Four identical bones sit between the middle and tip joints of a robotic hand's fingers. Datum: the lower pin's centre; X along it, Z toward the tip, +Y the palm side.

The lower pin, 3 mm, turns in a fork 10 mm wide with its floor at z −7. The upper one, also 3 mm and parallel, is at z 32; there the fingertip's 9.4 mm tongue turns in two bushes 3 × 5 × 2.5. Both joints bend 0 to 90°.

A 0.8 mm cord bends the lower joint at 6 mm radius, x 3.2, with up to 122 N. A second, at x 1.05, is tied to the bone below and must bend the tip by the same angle. A return spring, coil radius 4 mm, wire 0.5, sits on −X at each joint. A cover plate lies at y −8, with 4.6 mm bosses at x −4, z 15 and 21, and 2.2 mm screws.

We need 200 a year, for dry rooms.

Equal bending of the tip comes from the cord's path, not from a gear. The tied cord passes behind the lower joint, crosses the link and pulls the tip from the palm side. With 6 mm radii at both ends and 32 mm between pins, it crosses at 22°, in a straight 1.6 mm channel.

Such a channel inside a body full of grooves suits printing, so the link is PA12, with reamed seats and the channel drilled clean.

The 9.4 mm tongue holds three things side by side: a spring room 4.4 mm wide, the tied cord's groove and the driving cord's groove. A heel stops overextension.

The body tapers from 18 to 16 mm wide. The upper fork's bush seats are reamed to 4.95 mm, since only the nylon's grip keeps the bushes in.

The plate's lower boss has a round socket with 0.15 mm play a side. The upper one has a slot, because two printed pieces never shrink quite alike.

CAD program (CadQuery, mm):

```python
"""Middle link."""

import math
import cadquery as cq

CURL = 3
TONGUE_W, SIDE_PLAY = 9.4, 0.3
FORK_GAP, FORK_LEAD_IN = TONGUE_W + 2 * SIDE_PLAY, 0.8
BARREL_R = 6.5
NECK = 7  # from the pin to the fork's floor, and to where a link grows wider than its tongue
HEEL_FROM = 2.5
HEEL = 5.6
PULLEY_R = 6
CORD_D = 0.8
GROOVE_W, GROOVE_R = 1.1, 9.5
PLANE_A, PLANE_B = 1.05, 3.2  # the two planes in which cords work a joint
KNOT_AT, KNOT_D, KNOT_FLOOR, ANCHOR_LIFT = (-2.6, 6.8), 2.8, 0.85, 0.25  # a knot's well, how far it reaches past its cord, and how far the cord's hole lies outside the pulley
COUPLING_D = 1.6
CORD_BORE = 1.2
SPRING_WIRE, SPRING_R, SPRING_LEAN = 0.5, 4, 25
SPRING_X = -0.75
SPRING_ARM = 4.8
SPRING_ROOM_W, SPRING_ROOM_OPEN, SPRING_PLAY = 4.4, 2, 0.25
SPRING_LIP = 1.1  # behind the room: the wound spring's foot rests on it until the fork's hole takes it
FOOT_HOLE_D, FOOT_HOLE_DEPTH, FOOT_FUNNEL = 1.2, 2.2, 0.35
BUSH_BORE, BUSH_OUTSIDE, BUSH_LENGTH, BUSH_FLANGE_D, BUSH_FLANGE_T = 3, 5, 2.5, 6.5, 0.6  # bending joints
FLANGE_PLAY, SEAT_LEAD_IN = 0.4, 0.3
SEAT_UNDER = 0.01  # a seat is drawn that much under its reamer; in nylon it is printed with 0.4 of stock a side
CHEEK_X = FORK_GAP / 2 + BUSH_LENGTH  # outer face of a bush
CHEEK_UNDER = 0.05  # a nylon cheek swells and creeps, and only its grip keeps the bush in: it is reamed that much under the bush's size
BACK_Y = -8  # the face of a link that its plate lies on
LINK_L, LINK_W, LINK_TOP_W, LINK_CORNER, LINK_CHEEK_R = 32, 18, 16, 2, 4.8
PEG_H = 3.5
BOSS_D, BOSS_X, BOSS_Z = 4.6, -4, (15, 21)
FIT = 0.15  # play on each side between printed pieces
CLEAR_D = 2.4
HEAD_BORE_D = 4.6
UNDER_HEAD = 1.5
DRIFT, WIDE_CLEAR_D = 0.3, 2.8  # what the slot for the plate's upper boss adds at each end, and the hole of that boss's screw


def across(x):
    """A workplane for sketches in (y, z) that are extruded toward +x."""
    return cq.Workplane("YZ", origin=(x, 0, 0))


def polar(r, angle):
    return r * math.cos(math.radians(angle)), r * math.sin(math.radians(angle))


def meets(radius, y, z, turn):
    """The angle from +Y toward +Z at which a cord from (y, z) runs onto a drum; turn is 1 if it then winds that way round."""
    return math.degrees(math.atan2(z, y) + turn * math.acos(radius / math.hypot(y, z)))


def tangent(x, angle, z):
    """The point at height z on the cord that runs onto a joint's pulley at that angle."""
    cos, sin = polar(1, angle)
    return cq.Vector(x, (PULLEY_R - z * sin) / cos, z)


def rod(start, end, d):
    start = cq.Vector(start)
    way = cq.Vector(end) - start
    return cq.Workplane(obj=cq.Solid.makeCylinder(d / 2, way.Length, start, way))


def taper(start, way, d, depth, d_end=0):
    """A countersink, a lead-in or a drill's point."""
    return cq.Workplane(obj=cq.Solid.makeCone(d / 2, d_end / 2, depth, cq.Vector(start), cq.Vector(way)))


def lead_in(mouth, way, d, size=0.3):
    return taper(mouth, way, d + 2 * size, size, d)


def reamed(mouth, end, d):
    """The seat of a bush or pin, with its lead-in."""
    way = cq.Vector(end) - cq.Vector(mouth)
    return rod(mouth, end, d - SEAT_UNDER).union(lead_in(mouth, way, d - SEAT_UNDER, SEAT_LEAD_IN))


def link_section(width, corner):
    return (
        cq.Sketch()
        .rect(width, BARREL_R - BACK_Y)
        .vertices()
        .fillet(corner)
        .moved(cq.Location(cq.Vector(0, (BACK_Y + BARREL_R) / 2, 0)))
    )


def cord_groove(x, back=-GROOVE_R):
    """A pulley's groove; behind back it is left out."""
    return (
        across(x - GROOVE_W / 2)
        .moveTo(back, NECK - 2 * GROOVE_R)
        .rect(GROOVE_R - back, 2 * GROOVE_R, centered=False)
        .extrude(GROOVE_W)
        .cut(across(x - GROOVE_W / 2).circle(PULLEY_R - CORD_D / 2).extrude(GROOVE_W))
    )


# tongue
room_r = SPRING_R + SPRING_WIRE / 2 + SPRING_PLAY
back = -max(BARREL_R, room_r + SPRING_LIP)
link = (
    across(-TONGUE_W / 2)
    .moveTo(BARREL_R, 0)
    .threePointArc(polar(BARREL_R, -45), (0, -BARREL_R))
    .lineTo(-HEEL_FROM, -NECK)
    .lineTo(-HEEL, -NECK)
    .lineTo(back, -math.sqrt(HEEL ** 2 + NECK ** 2 - back ** 2))
    .lineTo(back, NECK)
    .lineTo(BARREL_R, NECK)
    .close()
    .extrude(TONGUE_W)
)
for x in (-TONGUE_W / 2, TONGUE_W / 2):
    link = link.cut(reamed((x, 0, 0), (-x, 0, 0), BUSH_BORE))

# body
link = link.union(
    cq.Workplane("XY", origin=(0, 0, NECK))
    .placeSketch(
        link_section(LINK_W, LINK_CORNER),
        link_section(LINK_TOP_W, 1.6).moved(cq.Location(cq.Vector(0, 0, LINK_L - 2 * NECK))),
    )
    .loft(ruled=True)
)

# the room for the spring's coil, with the slot for its arm
room = (
    across(-TONGUE_W / 2)
    .moveTo(-room_r, -GROOVE_R)
    .lineTo(GROOVE_R, -GROOVE_R)
    .lineTo(GROOVE_R, SPRING_ROOM_OPEN)
    .lineTo(math.sqrt(room_r ** 2 - SPRING_ROOM_OPEN ** 2), SPRING_ROOM_OPEN)
    .threePointArc((0, room_r), (-room_r, 0))
    .close()
    .extrude(SPRING_ROOM_W)
)
arm_slot = (
    across(-TONGUE_W / 2)
    .moveTo(-SPRING_R - SPRING_WIRE / 2 - 0.02, 0)
    .rect(FOOT_HOLE_D, SPRING_ARM + 0.3, centered=False)
    .extrude(SPRING_ROOM_W)
    .rotate((0, 0, 0), (1, 0, 0), CURL - SPRING_LEAN)
)
post = across(-TONGUE_W / 2).circle(SPRING_R - SPRING_WIRE / 2 - 2 * SPRING_PLAY).extrude(SPRING_ROOM_W)
link = link.cut(room.union(arm_slot).cut(post))

# fork: two nylon cheeks round the upper pin
floor = LINK_L - NECK
link = link.union(
    across(-LINK_TOP_W / 2)
    .moveTo(-LINK_CHEEK_R, floor)
    .lineTo(LINK_CHEEK_R, floor)
    .lineTo(LINK_CHEEK_R, LINK_L)
    .threePointArc((0, LINK_L + LINK_CHEEK_R), (-LINK_CHEEK_R, LINK_L))
    .close()
    .extrude(LINK_TOP_W)
)

# the gap between the cheeks, flared for the tongue, with the bushes' seats
half, flare = FORK_GAP / 2, LINK_L + LINK_CHEEK_R - FORK_LEAD_IN
link = link.cut(
    cq.Workplane("XZ")
    .polyline([(-half, floor), (half, floor), (half, flare), (half + 1, flare + 1), (-half - 1, flare + 1), (-half, flare)])
    .close()
    .extrude(GROOVE_R, both=True)
)
for side in (-1, 1):
    seat = (side * (CHEEK_X - BUSH_FLANGE_T), 0, LINK_L)
    link = link.cut(rod(seat, (side * LINK_TOP_W, 0, LINK_L), BUSH_FLANGE_D + FLANGE_PLAY))
    link = link.cut(reamed(seat, (side * half, 0, LINK_L), BUSH_OUTSIDE - CHEEK_UNDER))

# the hole in the fork's floor that holds the spring's foot
foot_y = -SPRING_R - SPRING_WIRE / 2 + FOOT_HOLE_D / 2 - 0.02
mouth, end = (SPRING_X, foot_y, floor), (SPRING_X, foot_y, floor - FOOT_HOLE_DEPTH)
link = (
    link.cut(rod(mouth, end, FOOT_HOLE_D))
    .cut(taper(end, (0, 0, -1), FOOT_HOLE_D, 0.3 * FOOT_HOLE_D))
    .cut(lead_in(mouth, (0, 0, -1), FOOT_HOLE_D, FOOT_FUNNEL))
)

# the plate's bosses and their screws
low, high = BOSS_Z
link = link.cut(rod((BOSS_X, 2 * BACK_Y, low), (BOSS_X, BACK_Y + PEG_H, low), BOSS_D + 2 * FIT))
link = link.cut(
    cq.Workplane("XZ", origin=(BOSS_X, BACK_Y + PEG_H, high))
    .slot2D(2 * DRIFT + BOSS_D + 2 * FIT, BOSS_D + 2 * FIT, 90)
    .extrude(-BACK_Y)
)
for z, d in ((low, CLEAR_D), (high, WIDE_CLEAR_D)):
    link = link.cut(rod((BOSS_X, BACK_Y, z), (BOSS_X, 0, z), d))
    link = link.cut(rod((BOSS_X, BACK_Y + PEG_H + UNDER_HEAD, z), (BOSS_X, 2 * BARREL_R, z), HEAD_BORE_D))

# a pulley's groove, the bridge that its cord's knot bears on, and the knot's well
anchor_r = PULLEY_R + ANCHOR_LIFT
start = cq.Vector(PLANE_B, *polar(anchor_r, meets(anchor_r, *KNOT_AT, -1)))
knot = cq.Vector(PLANE_B, *KNOT_AT)
link = (
    link.cut(cord_groove(PLANE_B, start.y))
    .cut(rod(start + (start - knot) * 0.2, knot, CORD_BORE))
    .cut(rod((PLANE_B - KNOT_FLOOR, *KNOT_AT), (LINK_W, *KNOT_AT), KNOT_D))
)

link = link.cut(cord_groove(PLANE_A))
coupling_angle = meets(PULLEY_R, 0, LINK_L / 2, 1)  # the coupling cord runs on the tangent that the link's two pulleys share
start, end = [tangent(PLANE_A, coupling_angle, z) for z in (NECK, LINK_L - NECK)]
link = link.cut(rod(start + (start - end) * 0.03, end + (end - start) * 0.03, COUPLING_D))

result = link
```
